A robot's rear control panel lies at the bottom of a shallow well in the outer cover. Water spilled into the well must leave by its drain and not creep past the panel's edge onto the electronics.

- Panel: flat painted metal.
- The well ends in a flat foot that comes down on the panel. In plan, from the robot's centre, the foot follows a 240 mm radius at the rear and a straight line 164 mm behind the centre, with 10 mm outer corners. Over the panel it is 6 mm wide, and wider at the two corners.
- Foot and panel end up 2 mm apart once the cover is screwed down.
- The cover is thin plastic and lifts off for service, so closing force should stay below 50 N, and the seal must recover.
- 40 a year.

A thin plastic cover can't press hard, so the seal has to be soft. Closed-cell foam that gives 8 kPa when squeezed by a third fits: 3 mm sheet closes to the 2 mm gap. Open-cell foam can be as soft, but squeezed so little it soaks up water and lets it through. The ring's area is about 3,400 mm², so the whole seal needs only 27 N.

In plan it follows the foot: a closed D with a 240 mm outer radius and a straight front side. It is 5 mm wide on a 6 mm foot, which leaves 1 mm at the inner edge, so no foam shows in the well.

It is cut from sheet in one piece. A strip bent round the outline would need a joint, and a joint is where water gets through. Its flat upper face can be glued to the foot, so it lifts away with the cover and comes back to the same place.

The part in build123d (millimetres):

```python
"""Panel gasket."""

from functools import cache
from build123d import *

BASE_R = 270
WELL_R, WELL_Y, WELL_CORNER = 241, -170, 10  # opening over the rear panel
PANEL_Z = 268
PANEL_R = WELL_R - 1
WELL_FOOT = 6
WELL_SEAL = 5
GASKET_T = 3
UP = (0, 0, 1)


def segment(r, y, side, corner):
    """The part of a circle ahead of (side 1) or behind (-1) the line y."""
    with BuildSketch() as sketch:
        Circle(r)
        with Locations((0, y - side * BASE_R)):
            Rectangle(2 * BASE_R, 2 * BASE_R, mode=Mode.SUBTRACT)
        fillet([v for v in sketch.vertices() if abs(v.Y - y) < 0.01], corner)
    return sketch.sketch


def slab(shape, z0, z1, mode=Mode.ADD):
    with BuildSketch(Plane.XY.offset(z0)) as sketch:
        add(shape)
    extrude(sketch.sketch, z1 - z0, UP, mode=mode)


def seal_outline(inset=0):
    """Where the well seals on the panel."""
    return segment(PANEL_R - inset, WELL_Y + WELL_FOOT - inset, -1, WELL_CORNER - inset)


@cache
def make_panel_gasket():
    """Drawn free: the base cover, screwed down, squeezes it from 3 to 2 mm."""
    top = PANEL_Z + GASKET_T - 1
    with BuildPart() as gasket:
        slab(seal_outline(), top - GASKET_T, top)
        slab(seal_outline(WELL_SEAL), top - GASKET_T, top, Mode.SUBTRACT)
    return gasket.part


result = make_panel_gasket()
```
